Power, brake and signal cables of a servo motor end in a box on its housing, sealed to IP64. Datum: top of the squeezed foot gasket, at the centre of the lead opening; y rearward, z up.

- Housing: 42 mm opening; four M5 threads on a 64 mm square, in bare spot faces 0.4 mm deep; gasket 88 mm square, 1.3 mm when squeezed. The joint must also earth the box.
- Facing -y: M32 x 1.5 with a 42 mm head, and M25 x 1.5 with a 36.5 mm nut, both on O-rings. Facing -x: M16 x 1.5.
- Terminal board: 82 x 18 mm, 27 mm tall, at the rear; two M4 screws 54 mm apart, 26 mm in front of its row.
- One M5 earth screw; a 29 mm grommet hole for the leads.
- Lid: four M4 screws on 99 x 104 mm.
- Within 130 x 130 x 60 mm; coolant mist, cable pull; 3,000 a year.

So many posts, bosses and pads on a thin shell call for die casting, here in A380. The walls are 3.5 mm thick and lean 5°, which frees them from the die and widens the mouth to 113 x 118 mm. Height is 51.5 mm.

The two front entries need an upright face, so a flat pad stands on the leaning wall. It makes the metal 6 mm thick at their height; after the O-ring seats, 4.8 mm of thread remains. Their centres are 42 mm apart, which leaves about 2.8 mm between head and nut. A pad inside the left wall gives the M16 entry 6 mm as well.

Four stops at the screws reach 1.7 mm below the foot: 1.3 mm of gasket and 0.4 mm of spot face. They set the squeeze and carry the earth current. A 41.6 mm pilot centres the box.

Posts that end at z = 15 mm lift the terminal board off the floor; another takes the earth screw. The mouth faces up, so all screws are reached from above, the two rear foot screws only while the terminal board is out.

The part in CadQuery (millimetres):

```python
"""Terminal box."""

from math import cos, radians, sin, tan
import cadquery as cq

GASKET_GAP = 1.3
PITCH = {3: 0.5, 4: 0.7, 5: 0.8, 6: 1, 8: 1.25, 12: 1.75}  # ISO 261, coarse
TAP_DRILL = {3: 2.5, 4: 3.3, 5: 4.2, 6: 5, 8: 6.8, 12: 10.2}
CLEAR = {3: 3.4, 4: 4.5, 5: 5.5, 6: 6.6, 8: 9}  # ISO 273, medium
BOX_W = 113
BOX_L = 118
BOX_H = 51.5
BOX_CORNER_R = 5
BOX_LEAN = 5
BOX_WALL = 3.5
FOOT, FOOT_CORNER_R, FOOT_H, BOX_FLOOR_T, BOX_SCREW_PITCH = 88, 8, 3, 4, 64
FOOT_STOP_D = 10
BOND_D, BOND_DEPTH = 11, 0.4  # bare spot faces under the box's stops and screws, masked from the paint
STOP_H = GASKET_GAP + BOND_DEPTH
OPENING_D = 42
BOX_PILOT_H = 3.5
GROMMET_HOLE_D = 29
GROMMET_D = 35
PAD_W, PAD_FACE = 87, 59.5
ENTRY_X = 21
ENTRY_Z = 29
POWER_THREAD_D = 32
SOCKET_THREAD_D = 25
ENTRY_SEAT_W = 2
ENTRY_SEAT_DEPTH = 1.15
SIDE_ENTRY_Y = -23
SIDE_THREAD_D = 16
SIDE_PAD_W = 22
SIDE_PAD_T = 2.5
LID_SCREW_PITCH = (99, 104)
BOX_BOSS_R = 4.2
LID_THREAD = (4, 12)
POST_D, POST_H = 10, 15
TERMINAL_POSTS, TERMINAL_THREAD = ((-27, 12), (27, 12)), (4, 8)
REST_D, REST_X = 7, 20  # two rests under the row of studs
EARTH_POST, EARTH_THREAD = (-30, -10), (5, 10)
TERMINAL_ROW = 38


def grid(across, along):
    return [(i * across / 2, j * along / 2) for i, j in ((1, 1), (-1, 1), (-1, -1), (1, -1))]


def section(points):
    """A closed outline; a third number rounds that corner."""
    outline = [p[:2] for p in points]
    sketch = cq.Sketch().polygon([*outline, outline[0]])
    for x, y, *radius in points:
        if radius:
            sketch = sketch.vertices(cq.NearestToPointSelector((x, y, 0))).fillet(radius[0]).reset()
    return sketch


def rounded_square(width, length, radius):
    return cq.Sketch().rect(width, length).vertices().fillet(radius).reset()


def turned(half_section):
    """A solid of revolution about Z; the points of its section are (radius, z)."""
    return cq.Workplane("XZ").placeSketch(half_section).revolve(360, (0, 0, 0), (0, 1, 0))


def boss(diameter, top, root, edge, draft, flared=False):
    """A cast boss from its top face down into the wall at root; a flared one blends into a wall that it enters by 1 mm."""
    r = diameter / 2
    foot = r + abs(root - top) * tan(radians(draft))
    flank = [(foot, root + 1.7, 2), (foot + 2.6, root)] if flared else [(foot, root)]
    return turned(section([(0, top), (r, top, edge) if edge else (r, top), *flank, (0, root)]))


def drill_depth(size, depth):
    return depth + 3 * PITCH[size]


def drill_point(diameter):
    return diameter / 2 / tan(radians(70))


def tapped_hole(size, depth):
    """A blind thread that goes down from z = 0, with the tap drill's run-out."""
    core, floor = TAP_DRILL[size] / 2, -drill_depth(size, depth)
    return turned(section([(0, 0), (size / 2, 0), (size / 2, -depth), (core, -depth), (core, floor), (0, floor - drill_point(2 * core))]))


BOX_SCREWS = grid(BOX_SCREW_PITCH, BOX_SCREW_PITCH)
LID_SCREWS = grid(*LID_SCREW_PITCH)
SIDE_ENTRY = cq.Plane(
    origin=((BOX_H - ENTRY_Z) * tan(radians(BOX_LEAN)) - BOX_W / 2, SIDE_ENTRY_Y, ENTRY_Z),
    xDir=(0, -1, 0),
    normal=(-cos(radians(BOX_LEAN)), 0, -sin(radians(BOX_LEAN))),
)


def beyond_lid_screws(by):
    return grid(*(pitch + 2 * by for pitch in LID_SCREW_PITCH))


def box_outline(z, inset=0):
    shrink = 2 * (inset + (BOX_H - z) * tan(radians(BOX_LEAN)))
    return rounded_square(BOX_W - shrink, BOX_L - shrink, BOX_CORNER_R).moved(cq.Location(cq.Vector(0, 0, z)))


def box_room():
    """The space inside the terminal box."""
    floor = FOOT_H + BOX_WALL
    room = (
        cq.Workplane("XY")
        .placeSketch(box_outline(floor, BOX_WALL), box_outline(BOX_H, BOX_WALL))
        .loft(ruled=True)
        .faces("<Z").edges().fillet(1.5)
    )
    column = (
        cq.Workplane("XY", origin=(0, 0, BOX_H))
        .placeSketch(rounded_square(2 * BOX_BOSS_R + 20, 2 * BOX_BOSS_R + 20, BOX_BOSS_R))
        .extrude(-BOX_H, taper=-1)
    )
    for x, y in beyond_lid_screws(10):
        room = room.cut(column.translate((x, y, 0)))
    # a pad that gives the side entry its thread
    face = -BOX_WALL - SIDE_PAD_T
    pad = (
        cq.Workplane("XZ", origin=(0, SIDE_PAD_W / 2, 0))
        .placeSketch(section([(-SIDE_PAD_W / 2 - 2, -1), (-SIDE_PAD_W / 2, face, 1.5), (SIDE_PAD_W / 2, face, 1.5), (SIDE_PAD_W / 2 + 2, -1)]))
        .extrude(ENTRY_Z + SIDE_PAD_W / 2)
    )
    room = room.cut(cq.Workplane(obj=pad.val().moved(SIDE_ENTRY.location)))
    recess = (
        cq.Workplane("XY", origin=(0, 0, floor + 1))
        .placeSketch(rounded_square(FOOT - 8, FOOT - 8, 5))
        .extrude(BOX_FLOOR_T - floor - 1, taper=10)
    )
    return room.union(recess).faces("<Z").edges().fillet(1.2)


def box_body():
    """The terminal box before its holes are cut."""
    body = (
        cq.Workplane("XY")
        .placeSketch(box_outline(FOOT_H), box_outline(BOX_H))
        .loft(ruled=True)
        .faces("<Z").edges().fillet(2)
    )
    foot = cq.Workplane("XY").placeSketch(rounded_square(FOOT, FOOT, FOOT_CORNER_R)).extrude(FOOT_H + 1, taper=-5)
    # The flat pad for the two entries
    back = BOX_L / 2 - 8
    pads = [
        section([(-half, -PAD_FACE), (half, -PAD_FACE), (half + 2, -back), (-half - 2, -back)]).moved(cq.Location(cq.Vector(0, 0, z)))
        for half, z in ((PAD_W / 2 - 1, FOOT_H), (PAD_W / 2, BOX_H))
    ]
    pad = cq.Workplane("XY").placeSketch(*pads).loft(ruled=True)
    body = body.union(foot).union(pad).cut(box_room())
    # Pilot into the housing, stops that stand on it through the gasket, posts for the terminal board and the earth screw
    pilot, bore = OPENING_D / 2 - 0.2, GROMMET_D / 2 + 0.5
    body = body.union(turned(section([(bore, 0), (bore + 0.3, -BOX_PILOT_H), (pilot - 0.6, -BOX_PILOT_H), (pilot - 0.1, 0.5 - BOX_PILOT_H), (pilot, 0)])))
    for places, post in (
        (BOX_SCREWS, boss(FOOT_STOP_D, -STOP_H, 1, 0, 5)),
        (((-REST_X, TERMINAL_ROW), (REST_X, TERMINAL_ROW)), boss(REST_D, POST_H, BOX_FLOOR_T - 1, 0.5, 3)),
        (TERMINAL_POSTS, boss(POST_D, POST_H, BOX_FLOOR_T - 1, 0.5, 3, flared=True)),
        ([EARTH_POST], boss(POST_D, POST_H, BOX_FLOOR_T - 1, 0, 3, flared=True)),
    ):
        for x, y in places:
            body = body.union(post.translate((x, y, 0)))
    return body


box = (
    box_body()
    .copyWorkplane(cq.Workplane("XY", origin=(0, 0, BOX_FLOOR_T)))
    .pushPoints([(0, 0)])
    .hole(GROMMET_HOLE_D, BOX_FLOOR_T + 1)
    .pushPoints(BOX_SCREWS)
    .cboreHole(CLEAR[5], BOND_D, BOND_DEPTH, BOX_FLOOR_T + STOP_H + 1)
    .copyWorkplane(cq.Workplane(SIDE_ENTRY))
    .pushPoints([(0, 0)])
    .hole(SIDE_THREAD_D, BOX_WALL + SIDE_PAD_T + 1)
    .copyWorkplane(cq.Workplane("XZ", origin=(0, -PAD_FACE, ENTRY_Z)))
)
for x, d in ((-ENTRY_X, POWER_THREAD_D), (ENTRY_X, SOCKET_THREAD_D)):
    box = box.pushPoints([(x, 0)]).cboreHole(d, d + 2 * ENTRY_SEAT_W, ENTRY_SEAT_DEPTH, 10)
for places, z, thread in ((LID_SCREWS, BOX_H, LID_THREAD), (TERMINAL_POSTS, POST_H, TERMINAL_THREAD), ([EARTH_POST], POST_H, EARTH_THREAD)):
    for x, y in places:
        box = box.cut(tapped_hole(*thread).translate((x, y, z)))

result = box
```
